Design the closed end of a small air muscle that brakes a glove's thumb. It seals the muscle and passes its pull to a lashing on the thumb.

- The muscle is a liner in a braid: 9.4 mm bore, 0.3 mm wall, 3 bar. A crimped ferrule 2.6 mm long, of 8.86 mm bore once closed, clamps it from outside.
- Datum: the muscle's end, X into the muscle.
- The pull is 18 N in mid-range and reaches about 59 N when the muscle is stretched.
- A 0.9 mm thread lashes the part to the thumb. Its two legs run down from the part's sides, away from the muscle, at 61° to the thumb's side.
- The muscle's axis runs 5 to 6 mm above the thumb's side, at 7.8° to the thumb. The cloth there is covered by 0.4 mm tape, on which the part must rest without rocking.
- It may reach 7 mm beyond the muscle's end. The wearer's other hand touches it.
- 20 a year.

Plug, eye and fitted sole in one small piece, 20 a year: I print it in resin.

The plug is 4.5 mm long. Behind a neck of 8.4 mm by 3 mm stands a barb of 9.4 mm, as wide as the bore. The 2.6 mm ferrule closes over the neck, and as its bore is smaller than the barb, neither liner nor braid can slip off.

Outside, the cap is 9 mm across and 5 mm long, with its end rounded to 2 mm for the hand. An eye passes right through it, 2 mm from the muscle's end, and takes the 0.9 mm thread in a bore of 1.5 mm. As the lashing slopes at 61°, a pull of 59 N puts up to 59 / cos 61° = 122 N into it, 61 N in each leg.

A thread bears only where it turns, on the eye's two mouths. Sharp edges of resin there would notch and cut the thread. Even rounded to 1 mm they would bear 61 / (1 × 0.9) = 68 N/mm², about all that such a resin stands. So the hole in the resin is 3.05 mm wide, and is lined with a glued-in tube of stainless steel, 3 mm outside, 1.5 mm inside and 9 mm long. Its wall is thick enough to round the bore's mouths to 0.6 mm. Polished, they bear 61 / (0.6 × 0.9) = 113 N/mm², where the steel stands about 200. The tube's outer edges are rounded off too, for thread and hand. The tube spreads the load over the resin, to 122 / (3 × 9) = 4.5 N/mm² on average.

A round cap would rock on the thumb, so a sole 6 mm wide fills the gap below it and is cut to the thumb's own curve, with room for the tape. The lashing pulls it down onto that seat.

CAD program (build123d, mm):

```python
"""End cap. The lashing through its eye bears the pull, and presses its sole onto the cap tape."""

import math
from bisect import bisect
from functools import cache
from itertools import accumulate
from build123d import *

KNIT = 0.4
LAY = 0.05  # between layers that are sewn or bonded
FLAT = (5, 2.1)  # flat on the palm side, round on the back
FINGER_ROWS = {
    "long": [(0, -12, 10, -22, 0, FLAT, -11), (14, -13, 10, -23, 0, FLAT, -11), (26, -12, 10, -21, 0, FLAT, -10), (36, -10, 11, -19, 0, FLAT, -9)],
    "short": [(0, -11, 10, -20, 0, FLAT, -10), (11, -10, 11, -20, 0, FLAT, -10), (21, -9, 11, -19, 0, FLAT, -9), (29, -9, 11, -18, 0, FLAT, -8)],
    "thumb": [(0, -14, 14, -23, 9, 2.3, -7), (9, -14, 13, -24, 9, 2.4, -7), (21, -12, 12, -22, 6, (3, 2.1), -8), (32, -10, 11, -19, 0, FLAT, -9)],
}
BRAKE = Pos(0, -14, -7) * Rot(0, 0, -7.8)  # on the surface
BRAKE_D = 10
BRAKE_BORE = 9.4
NECK_D, NECK_LONG, PLUG_LONG = 8.4, 3, 4.5  # a plug's barb, behind its neck, is as wide as the bore
CAP_LONG = 5
CAP_D = 9
EYE_D = 3.05  # for a glued-in steel tube, 3 x 0.75 x 9, whose rounded mouths bear the lashing
CAP_EYE_AT = 2


def section(x, y0, y1, z0, z1, n, mid, slope, side):
    """The outline across X at x: y0 to y1 wide at height mid, z0 to z1 high. n: 2 an ellipse, 6 nearly square."""
    y, half, edges = (y0 + y1) / 2, (y1 - y0) / 2, []
    for high, power in zip((z1 - mid, z0 - mid), n):
        lean = min(slope * abs(high), 0.6 * half)
        turns = [k * math.pi / 200 for k in range(201)]
        rise = [abs(math.sin(t)) ** (2 / power) if 0 < k < 200 else 0 for k, t in enumerate(turns)]
        fine = [(x, y + (half - lean * r) * math.copysign(abs(math.cos(t)) ** (2 / power), math.cos(t)), mid + high * r) for t, r in zip(turns, rise)]
        run = [0, *accumulate(math.dist(a, b) for a, b in zip(fine, fine[1:]))]
        spots = [(bisect(run, s := run[-1] * k / 12) - 1, s) for k in range(1, 12)]
        points = [fine[0], *(tuple(u + (v - u) * (s - run[i]) / (run[i + 1] - run[i]) for u, v in zip(fine[i], fine[i + 1])) for i, s in spots), fine[-1]]
        ways = [Vector(0, -lean, way * high).normalized() * (run[-1] / 12) for way in (1, -1)]
        edges.append(Edge.make_spline(points, ways, parameters=list(range(13)), scale=False))
    return Wire([edges[side < 0], Edge.make_line((x, y0, mid), (x, y1, mid))] if side else edges)


def domed(row, depth):
    """Rows that close an end over depth."""
    x, y0, y1, z0, z1, n, mid = row
    y = (y0 + y1) / 2
    return [(x - depth * (1 - math.sqrt(1 - f * f)), y + (y0 - y) * f, y + (y1 - y) * f, mid + (z0 - mid) * f, mid + (z1 - mid) * f, n, mid)
            for f in (1, 0.99, 0.97, 0.93, 0.87, 0.8, 0.7, 0.6, 0.5, 0.4, 0.3, 0.2, 0.12)]


def even(rows, count):
    """Rows at even steps, on curves that pass through the given ones and never overshoot them."""
    flat = [(*r[:5], *(r[5] if isinstance(r[5], tuple) else (r[5], r[5])), r[6]) for r in rows]
    steps = [math.hypot(b[0] - a[0], max(abs(v - u) for u, v in zip(a[1:5], b[1:5]))) for a, b in zip(flat, flat[1:])]
    rates = [[(v - u) / h for u, v in zip(a, b)] for a, b, h in zip(flat, flat[1:], steps)]
    slopes = [rates[0], *([2 * p * q / (p + q) if p * q > 0 else 0 for p, q in zip(a, b)] for a, b in zip(rates, rates[1:])), rates[-1]]
    out = []
    for i in range(count):
        s, k = i * sum(steps) / (count - 1), 0
        while k < len(steps) - 1 and s > steps[k]:
            s, k = s - steps[k], k + 1
        t, h = s / steps[k], steps[k]
        r = [(1 + 2 * t) * (1 - t) ** 2 * a + t * (1 - t) ** 2 * h * p + t * t * (3 - 2 * t) * b + t * t * (t - 1) * h * q for a, b, p, q in zip(flat[k], flat[k + 1], slopes[k], slopes[k + 1])]
        out.append((*r[:5], (r[5], r[6]), r[7]))
    return out


def body(rows, depth=0.0, side=0, end=None, past=0.0):
    """A solid along X through rows, depth under their surface (over it, if negative). side: 1 the palm half, -1 the back half.
    end: (length, "dome") closes it. past: it runs so far beyond its open ends and its side seam, to hollow another."""
    near = [(rows[max(k - 1, 0)], rows[min(k + 1, len(rows) - 1)]) for k in range(len(rows))]
    rows = [(r[0], *(r[i] + depth * math.hypot(1, (b[i] - a[i]) / (b[0] - a[0])) * (1 if i % 2 else -1) for i in range(1, 5)), *r[5:]) for r, (a, b) in zip(rows, near)]
    if end:
        rows = rows[:-1] + domed((rows[-1][0] - depth, *rows[-1][1:]), end[0] - depth)
    rows = even(rows, 24 if end else 11)
    beyond = lambda a, b: (*(u + (u - v) * past / abs(a[0] - b[0]) for u, v in zip(a[:5], b[:5])), *a[5:])
    rows[0] = beyond(rows[0], rows[1])
    if not end:
        rows[-1] = beyond(rows[-1], rows[-2])
    return Solid.make_loft([section(*r[:6], r[6] - side * past, 0.03, side) for r in rows])


def seen_from(here, there, shape):
    """A shape of the frame there, in the frame here."""
    return shape.moved(here.inverse() * there)


BRAKE_AXIS = BRAKE * Pos(0, -BRAKE_D / 2 - 0.3, 0) * Rot(0, 0, 180)  # X toward the wrist


@cache
def barbed_plug():
    with BuildPart() as plug:
        with BuildSketch():
            Polygon((0, 0), (PLUG_LONG, 0), (PLUG_LONG, NECK_D / 2), (NECK_LONG + 0.4, BRAKE_BORE / 2), (NECK_LONG, NECK_D / 2), (0, NECK_D / 2), align=None)
        revolve(axis=Axis.X)
    return plug.part


thumb, plug = seen_from(BRAKE_AXIS, Pos(), body(FINGER_ROWS["thumb"], -KNIT - LAY, past=1)), barbed_plug()
with BuildPart() as cap:
    with BuildSketch(Plane.YZ):
        Circle(CAP_D / 2)
    extrude(amount=-CAP_LONG)
    fillet(cap.edges().group_by(Axis.X)[0], 2)
    with BuildSketch(Plane.YZ.offset(-0.5)):
        Rectangle(BRAKE_D, CAP_D - 3, align=(Align.MAX, Align.CENTER))
    extrude(amount=1 - CAP_LONG)
    add(thumb, mode=Mode.SUBTRACT)
    add(plug)
    with Locations((-CAP_EYE_AT, 0)):
        Hole(EYE_D / 2)

result = cap.part
```
